A robot joint needs a motor shaft that a 25 mm cable tube can pass through, turning at up to 2700 rpm with 4.5 N m at peak and thrust either way of 173 N at rated torque and 251 N at peak. Taking the front bearing's front face as zero, it carries a gear's keyed wave generator (32 mm bore) from −25 to −6.7 mm, a seal for a 35 mm shaft from −6.2 to −2.2, bearings of 35 mm bore and 7 mm width at 0 and 38.5, a rotor of 45 mm bore from 9 to 32, a keyed brake hub of 32 mm bore from 45.5 to 60.25, and an encoder hub of 32 mm bore that stops at 65.7 mm and has a set screw at 64. Grease lies ahead of the seal, and the yearly need is 600.

The tube decides the shape: a 26 mm bore leaves it 0.5 mm all round. Torque is no problem: even if the whole wall were as thin as under the keyways, 28.4 mm across, 4.5 N m would give about 3.4 MPa.

I turn the shaft from C45, because it can be induction hardened and ground, and the seal's lip needs a hard track. Only that 35 mm track is hardened: under the keyways the hard case would go right through the wall. Diameters rise from both ends to the rotor's seat, so every piece slides on from its own side.

The wave generator sits on a nose ground to 32.03 mm, tight in its bore. Its thrust goes into the step up to 35 mm one way and into a snap ring the other. Keyways 3 mm wide drive the wave generator and the brake. They are only 1.8 mm deep, which still leaves 1.2 mm over the bore, the thinnest place in the shaft. A 2 mm collar stops the rotor, and a small flat near the end takes the encoder hub's set screw.

The model, in build123d:

```python
"""Large motor shaft."""

import math
from collections import namedtuple
from functools import cache
from build123d import *

SEAM = 1  # between two links; the band narrows it to 0.6
BOND = 0.025
LEAD_IN = 0.4
PRESS, SNUG = 0.005, 0.005  # on the radius: a ball bearing's k5 on its shaft; the play of the brake's and encoder's hubs on the shaft's rear end
TIGHT = 0.016  # the motor shaft's ground nose, which is still tight in the largest H7 bore of a wave generator
Ring = namedtuple("Ring", "m length count r start", defaults=[0])  # a circle of screws; radial ones have their heads at r
Annulus = namedtuple("Annulus", "bore outer width")
Gear = namedtuple("Gear", "size ratio outer width pitch cup boss boss_bore boss_width pilot")
Motor = namedtuple("Motor", "outer stack winding gap bore torque rpm amps wire")
Brake = namedtuple("Brake", "outer width torque")
Card = namedtuple("Card", "name r hole post_r")
Key = namedtuple("Key", "width length in_shaft in_hub")  # DIN 6885 A
Clip = namedtuple("Clip", "groove groove_width thick wide gap edge")  # DIN 471, DIN 472 and flat snap rings
Beam = namedtuple("Beam", "width thick length cord")  # a torque sensor's shear beam, and the O-ring behind it
Spring = namedtuple("Spring", "waves sheet free force")  # a wave spring; its force as fitted is above the gear's thrust at rated torque
POST = 15
ARM_CARD = Card("Arm drive board", 45, 16, 40)
PLATE = 6
FLAT = 0.5
WAVE_HEIGHT = 1.2
GROOVE_WIDTH = 1.9
DISC = 2.5
TONGUE = 4
READ_GAP = 0.5


class Size:
    """One size of joint. z runs from the seam toward the cap, and x toward the housing's branch.
    A size with a core takes that size's gear, motor, brake and encoders, which lie further in by its shift."""

    def __init__(s, core=None, **sizes):
        vars(s).update(vars(core) if core else {}, core=core or s, **sizes)
        s.outer_shoulder = (s.roller.outer + s.roller.bore - s.seal.bore) / 2
        s.tube, s.shaft = s.tube_ball.bore, s.tube_ball.outer
        s.rim_z = s.roller_z + 2
        s.roller_end = s.roller_z + s.roller.width
        s.cup_z = s.roller_end + 4
        s.shift = s.cup_z - s.core.cup_z
        s.beam_z = s.cup_z - s.hub_width
        s.spline_z = s.cup_z + s.gear.cup
        s.spline_end = s.spline_z + s.gear.width
        s.spring_z = s.spline_end + s.shaft_seal.width + 1
        s.front_ball_z = s.spring_z + WAVE_HEIGHT
        s.stack_z = s.front_ball_z + s.ball.width + s.neck
        s.stack_end = s.stack_z + s.motor.stack
        s.floor_z = s.stack_end + s.motor.winding + 1
        s.rear_ball_z = s.floor_z + 1.5
        s.brake_z = s.rear_ball_z + s.ball.width
        s.plate_z = s.brake_z + s.brake.width
        s.hub_z, s.shaft_end, s.tube_ball_z = s.plate_z - 1, s.plate_z + 4.2, s.plate_z + 5
        s.hub_end = s.tube_ball_z + s.tube_ball.width
        s.motor_ring_z, s.output_ring_z = s.hub_end - DISC, s.hub_end + TONGUE + 2 * READ_GAP
        s.board_z = s.plate_z + PLATE + POST
        s.frame_r = s.motor.outer / 2 + 2.8
        s.shaft_z = s.spline_z - 6
        s.wave_z, s.wave_end = s.shaft_z + s.snap.edge + s.snap.groove_width, s.spline_end - 0.5
        s.key_zs = (s.wave_end - 0.8 - s.key.length / 2, (s.brake_z + s.hub_z) / 2)  # under the wave generator and under the brake
        s.set_screw_z = s.plate_z + 2.5
        s.beam_r = round((s.rim_r + s.hub_r) / 2)
        s.lead_z = s.stack_end + s.motor.winding / 2
        s.link_z = -SEAM - s.link_edge - 1.2 * s.link.m
        s.pin_r = (s.spigot - s.pin) / 2 - GROOVE_WIDTH - 1
        s.pin_angle = 180 / s.link.count
        s.head_x = -s.encoder / 2 - 4


LARGE = Size(name="Large", skin=160, band=2, spigot=136, spigot_length=18, throat=58, pin=5, flange=154.5, case=137, heads_z=6.5, seat_z=17, ring_end=32,
             roller=Annulus(90, 130, 16), roller_z=10, seal=Annulus(102, 120, 6), rim_r=37.5, hub_r=30.5, hub_width=11, beam=Beam(12, 3.2, 4.3, 5),
             gear=Gear(40, 160, 135, 17, 101.6, 34, 64, 32, 9, 110), motor=Motor(102, 21, 5, 72, 45, 3.1, 2700, 17, "AWG14"), neck=3, brake=Brake(70, 16, 4),
             ball=Annulus(35, 47, 7), shaft_seal=Annulus(35, 42, 4), tube_ball=Annulus(25, 32, 4), tube_seal=Annulus(25, 40, 5), cable_bore=22, encoder=50,
             link=Ring(6, 20, 16, 77.6), link_edge=1.2, mount=Ring(4, 20, 12, 73, 15), keep=Ring(4, 10, 3, 73), rim=Ring(5, 30, 12, 41.3, 15),
             cup=Ring(8, 20, 8, 25, 22.5), spline=Ring(6, 35, 12, 60, 15), hold=Ring(3, 30, 4, 30, 45), key=Key(3, 10, 1.8, 1.4), card=ARM_CARD, rated=345, peak=500,
             snap=Clip(30.8, 1.6, 1.5, 2.3, 3, 2.6), spring=Spring(4, 0.7, 2, 230),
             grams=dict(roller=(430, 320), gear=(850, 340, 510), motor=(600, 280), brake=(330, 70), ball=(17, 12), tube_ball=(4, 3)))


def radial(r, angle, z):
    return Rot(0, 0, angle) * Pos(r, 0, z) * Rot(0, 90, 0)


def chamfered(section):
    """The corners (r, z) of a section; a third number chamfers that corner."""
    points = []
    for before, here, after in zip(section[-1:] + section[:-1], section, section[1:] + section[:1]):
        for other in (before, after) if len(here) > 2 else (None,):
            share = here[2] / math.dist(here[:2], other[:2]) if other else 0
            points.append(tuple(h + (o - h) * share for h, o in zip(here[:2], other or here)))
    return points


def half_section(section):
    with BuildSketch(Plane.XZ, mode=Mode.PRIVATE) as sketch:
        with BuildLine():
            Polyline(*chamfered(section), close=True)
        make_face()
    return sketch.sketch


def band_section(inner, outer, low, high):
    return [(inner, low), (outer, low), (outer, high), (inner, high)]


def noted(part, **features):
    """The part, carrying the section and holes that its programs are worked out from."""
    vars(part).update(features)
    return part


def key_seats(s):
    """The floors of the keyways for the wave generator and for the brake's hub."""
    return [radial(s.shaft / 2 - s.key.in_shaft, 0, z) for z in s.key_zs]


@cache
def make_motor_shaft(s):
    """Hollow, with ground seats and a hardened track for the seal. Keys drive wave generator and brake, and a flat takes the encoder hub's set screw.
    The front bearing's front face lies at z = 87.2, and z runs toward the encoder hub.
    The wave generator is pressed on, and its thrust goes into a shoulder one way and a snap ring the other."""
    bore, nose, end, ball, rotor = s.tube / 2 + 0.5, s.shaft / 2 + TIGHT, s.shaft / 2 - SNUG, s.ball.bore / 2 + PRESS, s.motor.bore / 2 - BOND
    track, front, back, tail = s.wave_end, s.front_ball_z + s.ball.width, s.stack_end + 1, s.brake_z - 0.3
    groove = (s.snap.groove / 2, s.wave_z - s.snap.groove_width, s.snap.groove_width)
    section = [(bore, s.shaft_z), (nose, s.shaft_z, LEAD_IN), (nose, track), (ball, track, 0.3), (ball, front), (ball + 1.5, front),
               (ball + 1.5, front + 1.5), (rotor, front + 1.5, LEAD_IN), (rotor, back), (rotor + 1.5, back), (rotor + 1.5, back + 2), (ball + 1.5, back + 2),
               (ball + 1.5, s.rear_ball_z), (ball, s.rear_ball_z), (ball, tail, 0.3), (end, tail), (end, s.shaft_end, LEAD_IN), (bore, s.shaft_end)]
    with BuildPart() as shaft:
        revolve(half_section(section), Axis.Z)
        revolve(half_section(band_section(groove[0], ball, groove[1], s.wave_z)), Axis.Z, mode=Mode.SUBTRACT)
        with Locations((s.shaft / 2 - FLAT, 0, s.set_screw_z)):
            Box(2, s.shaft, 5, align=(Align.MIN, Align.CENTER, Align.CENTER), mode=Mode.SUBTRACT)
        with BuildSketch(*key_seats(s)):
            SlotOverall(s.key.length, s.key.width)
        extrude(amount=s.key.width, mode=Mode.SUBTRACT)
    return noted(shaft.part, section=section, holes=[], groove=groove,
                 ground=[(nose, s.shaft_z, track), (ball, track, front), (ball, s.rear_ball_z, tail), (end, tail, s.shaft_end)])


result = make_motor_shaft(LARGE)
```
